This part joins the steering bearing's inner ring to the fork below and holds the steering gearmotor in an indoor AGV drive wheel, 400 a year, under 9.8 kN downwards, 2.5 kN sideways at the floor 269 mm lower, and 3.85 kN at the pinion. From the steering axis (right, back) and the fork's top: ring Ø120/64, underside 14 up, eight M6 on Ø100 from 0°, Ø6 dowel (−14.9, −36); fork, M8 (±21, ±48), Ø6 dowels (0, ±39); gearmotor Ø60 at (79.2, −82), face 8 up, pilot Ø40×3, turning hub Ø28, four M5 on Ø52 at 45°; stop pin Ø10 (0, 71); switch M8×1 (0, −82); guard pins Ø3 (±30, −80); encoder, Ø16 (−84, −76) between two Ø6.6, 14.5 either side; underneath, cable clips M4 (−52, −79), (−80, 0), socket plate M5 (15, 92), (44, 82). The vehicle's fixed ring starts 20 up. The vehicle's cables come down the Ø64 bore, twist through ±120° as the wheel steers, and turn left into a channel in the fork's top.

Everything here hangs on flat faces and hole positions, so I take ground S355 plate, laser-cut the outline and mill it from both sides.

- **Thickness:** 16 mm leaves 4 mm below the fixed ring and allows a 2 mm recess that centres the inner ring at Ø120.
- **Fork screws:** their heads sink 8.5 mm below that seat, so the ring covers them; 5.5 mm of plate stays under each.
- **Gearmotor:** its face lies 8 mm up, so the underside has an 8 mm relief that runs out at the corner. The Ø40 pilot is 3.5 mm deep. The M5 heads are sunk from above and keep 2.5 mm of plate beneath them. The thinnest place is beside them: 1 mm between each counterbore and the pilot's recess, over the 1 mm of height where the two overlap.
- **Pins:** holes that keep a pin are 0.02 mm under size. Those that slide over the fork's dowels are 0.02 mm over.
- **Outline:** R25 front corners and an R103 back enclose all the holes.
- **Cable bore:** the moving cables bend round the lower edge of the Ø64 bore, and a sharp edge there can cut their insulation. It has a 1.5 mm chamfer, which leaves 2.5 mm of plate to the nearest dowel holes.

CAD program (OpenSCAD, mm):

```openscad
// Top plate. Its upper face is z = 0, so the fork's top is at z = -16.

$fn = 96;
FN_LARGE = 288;  // for the outline and the ring's seat
EPS = 0.01;

DECK_T = 16;
LEAD = 0.5;  // lead-in chamfer of seats and spigots
PIN_TIGHT = 0.02;  // a hole that keeps an m6 dowel is reamed so much under size
PIN_FREE = 0.02;  // and one that slides over it so much over size
PITCH = [[3, 0.5], [4, 0.7], [5, 0.8], [6, 1], [8, 1.25], [10, 1.5], [12, 1.75]];
CLEAR = [[3, 3.4], [4, 4.5], [5, 5.5], [6, 6.6], [8, 9], [12, 13.5]];
COUNTERBORE = [[5, [10, 5.5]], [6, [11, 6.5]], [8, [14, 8.5]], [12, [20, 12.5]]];
STEER_M = 2;
RING_TEETH = 94;
PINION_TEETH = 19;
PINION_SHIFT = 0.5;
INNER_D = 120;
INNER_BORE = 64;
INNER_SEAT = 2;
INNER_PCD = 100;
INNER_SCREWS = 8;
INNER_DOWEL_ANGLE = 247.5;
INNER_DOWEL_R = 39;
DOWEL_D = 6;
STOP_R = 71;
STOP_PIN_D = 10;
SWITCH_R = 82;
MESH_ANGLE = -46;  // leaves 2 mm between the steering gearmotor and the motor that drives the wheel
STEER_CENTRES = STEER_M * ((RING_TEETH + PINION_TEETH) / 2 + PINION_SHIFT);
DECK_LEFT = -113;
DECK_RIGHT = 118;
DECK_FRONT = -112;
DECK_CORNER_R = 25;
DECK_EDGE = 1.5;
DECK_BACK_R = 103;  // round back
RELIEF_DEEP = 8;
RELIEF_R = 31;
GEARBOX_HOLE = 32;
SPARE_AT = [-84, -76];  // seat of an optional angle encoder
SPARE_D = 16;
SPARE_SMALL_D = 6.6;
SPARE_PITCH = 14.5;
GUARD_AT = [30, -80];
GUARD_D = 3;
DECK_SCREW = [21, 48];
DECK_DOWEL_Y = 39;
SWITCH_CLIP_AT = [-52, -79];  // under the top plate, clear of the fork's left side
SADDLE_AT = [-80, 0];
PANEL_SCREWS_AT = [[15, 92], [44, 82]];
PANEL_SCREW_DEEP = 11;
CLIP_DEEP = 10;
STEER_PILOT = 40;
STEER_PILOT_H = 3;
STEER_PCD = 52;

function size_of(table, d) = [for (row = table) if (row[0] == d) row[1]][0];

function polar(r, angle) = [r * cos(angle), r * sin(angle)];

function circle_of(d, count, start = 0) =
    [for (k = [0 : count - 1]) polar(d / 2, start + 360 * k / count)];

function four(x, y) = [[x, y], [-x, y], [-x, -y], [x, -y]];

// Places at height z for features that go down into a face, or up into it from below.
module level(points, z = 0, below = false) {
    for (p = points)
        translate([p[0], p[1], z])
            rotate([below ? 180 : 0, 0, 0])
                children();
}

module drilled(d, depth, lead = 0) {
    translate([0, 0, -depth])
        cylinder(d = d, h = depth + EPS);
    if (lead > 0)
        translate([0, 0, -lead])
            cylinder(r1 = d / 2, r2 = d / 2 + lead + EPS, h = lead + EPS);
}

module tapped(d, depth) {
    pitch = size_of(PITCH, d);
    drilled(d, depth);
    drilled(d - pitch, depth + 3 * pitch);
}

module counterbored(d, depth) {
    bore = size_of(COUNTERBORE, d);
    drilled(size_of(CLEAR, d), depth);
    drilled(bore[0], bore[1]);
}

// A disc under z = 0 with both edges chamfered.
module chamfered_disc(r, h, edge) {
    translate([0, 0, -h])
        cylinder(r = r - edge, h = h);
    translate([0, 0, edge - h])
        cylinder(r = r, h = h - 2 * edge);
}

STEER_AT = polar(STEER_CENTRES, MESH_ANGLE);
INNER_SCREWS_AT = circle_of(INNER_PCD, INNER_SCREWS);
INNER_DOWEL_AT = polar(INNER_DOWEL_R, INNER_DOWEL_ANGLE);
DECK_SCREWS_AT = four(DECK_SCREW[0], DECK_SCREW[1]);
DECK_DOWELS_AT = [for (way = [-1, 1]) [0, way * DECK_DOWEL_Y]];
GEARBOX_SCREWS_AT = [for (p = circle_of(STEER_PCD, 4, 225)) STEER_AT + p];  // the last lies under the vehicle's fixed ring
SPARE_SMALL_AT = [for (way = [-1, 1]) SPARE_AT + [way * SPARE_PITCH, 0]];
GUARDS_AT = [for (way = [-1, 1]) [way * GUARD_AT[0], GUARD_AT[1]]];
SWITCH_AT = [0, -SWITCH_R];
STOP_AT = [0, STOP_R];
DECK_OUTLINE = [  // circles x, y, r
    [DECK_LEFT + DECK_CORNER_R, DECK_FRONT + DECK_CORNER_R, DECK_CORNER_R],
    [DECK_RIGHT - DECK_CORNER_R, DECK_FRONT + DECK_CORNER_R, DECK_CORNER_R],
    [0, 0, DECK_BACK_R]
];
THROUGH = DECK_T + EPS;

module blank() {
    hull()
        for (c = DECK_OUTLINE)
            translate([c[0], c[1], 0])
                chamfered_disc(c[2], DECK_T, DECK_EDGE, $fn = FN_LARGE);
}

difference() {
    blank();

    drilled(INNER_D, INNER_SEAT, LEAD, $fn = FN_LARGE);
    level([[0, 0]], -DECK_T, below = true)  // chamfered below, where the moving cables bend round the edge
        drilled(INNER_BORE, DECK_T, DECK_EDGE, $fn = FN_LARGE);

    // the gearbox stands in this relief
    translate([STEER_AT[0] + RELIEF_R, STEER_AT[1] - RELIEF_R, -DECK_T - EPS])
        linear_extrude(height = RELIEF_DEEP + EPS)
            offset(r = RELIEF_R)
                square(2 * RELIEF_R, center = true);
    level([STEER_AT], RELIEF_DEEP - DECK_T, below = true) {
        drilled(STEER_PILOT, STEER_PILOT_H + LEAD, LEAD);
        drilled(GEARBOX_HOLE, DECK_T);
    }
    level(GEARBOX_SCREWS_AT)
        counterbored(5, THROUGH);
    level(DECK_SCREWS_AT, -INNER_SEAT)
        counterbored(8, DECK_T);

    // tapped through; the switch's thread is M8 x 1
    level(INNER_SCREWS_AT)
        drilled(6, THROUGH);
    level([SWITCH_AT])
        drilled(8, THROUGH);

    level(DECK_DOWELS_AT)
        drilled(DOWEL_D + PIN_FREE, THROUGH);
    level([SPARE_AT])
        drilled(SPARE_D, THROUGH);
    level(SPARE_SMALL_AT)
        drilled(SPARE_SMALL_D, THROUGH);

    level([INNER_DOWEL_AT])
        drilled(DOWEL_D - PIN_TIGHT, THROUGH);
    level([STOP_AT])
        drilled(STOP_PIN_D - PIN_TIGHT, THROUGH);
    level(GUARDS_AT)
        drilled(GUARD_D - PIN_TIGHT, THROUGH);

    level([SWITCH_CLIP_AT, SADDLE_AT], -DECK_T, below = true)
        tapped(4, CLIP_DEEP);
    level(PANEL_SCREWS_AT, -DECK_T, below = true)
        tapped(5, PANEL_SCREW_DEEP);
}
```
